We need a lid for the encoder lead's outlet on top of a servo motor's rear cover, sealed to IP65 and able to take a 50 N pull from the lead. Seen from the rear and measured in mm, with heights from the shaft axis and lengths rearward from the mounting face, the cover's deck is at 36.95, 33 wide, free from 73 to 87.6. Pilot holes for 2.2 mm tapping screws lie 12 to the left at 80.5 and 12 to the right at 75.5; the wires rise through a 13 × 6 opening centred at 82.6, and a 2 mm gasket is to be squeezed to 1.25. The 6 mm lead leaves to the upper right at 45°, in a grommet with an 8.3 neck 1.55 long, and inside it a 9.6 collar 2.5 deep and a 2 mm tail. Nothing may stand above 65. Yearly need: 100,000.

The lead's 45° exit shapes this part. I slope one end of the hood at 45° and put an 8 mm hole square to that face, in a 1.5 mm wall that suits the grommet's neck. Core and cavity each form half of the hole and shut off across its middle, so the mould opens straight without a slide. The material is PBT-GF30 V0.

The hood reaches 51.5, which leaves room inside for collar, tail and the bend of the wires. It covers the left screw, so that one sits in a niche at 48.5, on a post through the hood. The right screw sits low on the 1.8 mm brim, 5 mm to the side of the lead's axis, where a driver can pass the lead.

A foot 1.25 mm high round each screw stops on the deck and sets the gasket's squeeze.

CAD program (OpenSCAD, mm):

```openscad
// Encoder lead cap.

$fn = 96;
eps = 0.01;

TAPPING_CLEAR = 2.4;
COVER_WALL = 1.8;
GASKET_SET = 1.25;
GASKET_LAND = 1.2;  // that seals round each screw
CAP_W = 33;
CAP_FROM = 73.2;
CAP_TO = 87.6;
CAP_Z = 80.5;
CAP_SCREW_X = 12;
SHORT_SCREW_Z = 75.5;  // beside the lead, where a driver reaches it
CAP_BRIM_Y = 40;
CAP_TOP = 51.5;
CAP_SEAT_Y = 48.5;
CAP_WALL = 1.5;
CAP_FOOT_D = 4.2;
FOOT_PLAY = 0.2;
CAP_POST_R = CAP_FOOT_D / 2 + FOOT_PLAY + GASKET_LAND;
CAP_Y = CAP_BRIM_Y - COVER_WALL;
DECK_Y = CAP_Y - GASKET_SET;
HOOD_X = [-15, -11.5, -2, 7];  // foot and top of the leaning end, top and foot of the outlet's slope
OUTLET_AT = [2.5, 47];
OUTLET_ANGLE = 45;
OUTLET_D = 8;

CAP_SCREWS = [[-CAP_SCREW_X, CAP_Z], [CAP_SCREW_X, SHORT_SCREW_Z]];

// A round peg along y from height y, up or down by amount, that narrows by the taper.
module peg(x, y, z, radius, amount, taper) {
    h = abs(amount);
    translate([x, y, z])
        rotate([amount > 0 ? -90 : 90, 0, 0])
            cylinder(h = h, r1 = radius, r2 = radius - h * tan(taper));
}

// A rounded rectangle seen from above, drawn out from height y like a peg.
module block(y, x0, x1, z0, z1, radius, amount, taper) {
    hull()
        for (x = [x0 + radius, x1 - radius], z = [z0 + radius, z1 - radius])
            peg(x, y, z, radius, amount, taper);
}

// The cap's hood, or with an inset its room: it leans at one end, and slopes to the outlet at the other.
module hood(inset, from_y = CAP_Y) {
    foot = HOOD_X[0];
    top = HOOD_X[1];
    ridge = HOOD_X[2];
    eaves = HOOD_X[3];
    drop = (eaves - ridge) * tan(OUTLET_ANGLE);
    slope_foot = eaves + CAP_TOP - CAP_Y - drop - 1.4 * inset;
    intersection() {
        block(from_y, foot - 1, eaves + 0.1 - inset,
              CAP_FROM + 0.6 + inset, CAP_TO - 0.6 - inset,
              2 - inset, CAP_TOP - from_y - inset, 1);
        translate([0, 0, CAP_FROM])
            linear_extrude(CAP_TO - CAP_FROM)
                polygon([
                    [foot + inset, CAP_Y - 1],
                    [slope_foot, CAP_Y - 1],
                    [slope_foot, CAP_Y],
                    [ridge - 1 - 1.4 * inset, CAP_TOP + 1],
                    [top + 0.6 + inset, CAP_TOP + 1],
                    [foot + 0.8 + inset, CAP_SEAT_Y],
                    [foot + inset, CAP_Y]
                ]);
    }
}

module cap_room() {
    difference() {
        hood(CAP_WALL, CAP_Y - eps);
        // Post under the sunk screw, and the wall round its niche
        block(CAP_TOP, -CAP_W, CAP_POST_R - CAP_SCREW_X,
              CAP_Z - CAP_POST_R, CAP_Z + CAP_POST_R,
              CAP_POST_R - 0.1, CAP_Y - CAP_TOP - 2 * eps, 0.7);
        block(CAP_TOP, -CAP_W, 3.9 - CAP_SCREW_X, CAP_FROM - 5, CAP_TO + 5,
              1, CAP_SEAT_Y - CAP_WALL - CAP_TOP, 2);
    }
}

module cap() {
    difference() {
        union() {
            difference() {
                union() {
                    block(CAP_Y, -CAP_W / 2, CAP_W / 2, CAP_FROM, CAP_TO, 1.5, COVER_WALL, 2);
                    hood(0);
                }
                cap_room();
                block(CAP_SEAT_Y, -CAP_W, 2.4 - CAP_SCREW_X, CAP_FROM - 5, CAP_Z + 3, 2, 5, -3);
            }
            // Feet that set the gasket's squeeze, and the screw holes through them
            for (s = CAP_SCREWS)
                peg(s[0], CAP_Y + eps, s[1], CAP_FOOT_D / 2, -GASKET_SET - eps, 2);
        }
        for (s = CAP_SCREWS)
            peg(s[0], DECK_Y - eps, s[1], TAPPING_CLEAR / 2 + 0.1, CAP_SEAT_Y - DECK_Y + 2 * eps, 0.5);
        translate([OUTLET_AT[0], OUTLET_AT[1], CAP_Z])
            rotate([0, 90, OUTLET_ANGLE])
                translate([0, 0, -CAP_WALL - 0.1])
                    cylinder(h = CAP_WALL + 1, r1 = OUTLET_D / 2, r2 = OUTLET_D / 2 + (CAP_WALL + 1) * tan(1));
    }
}

cap();
```
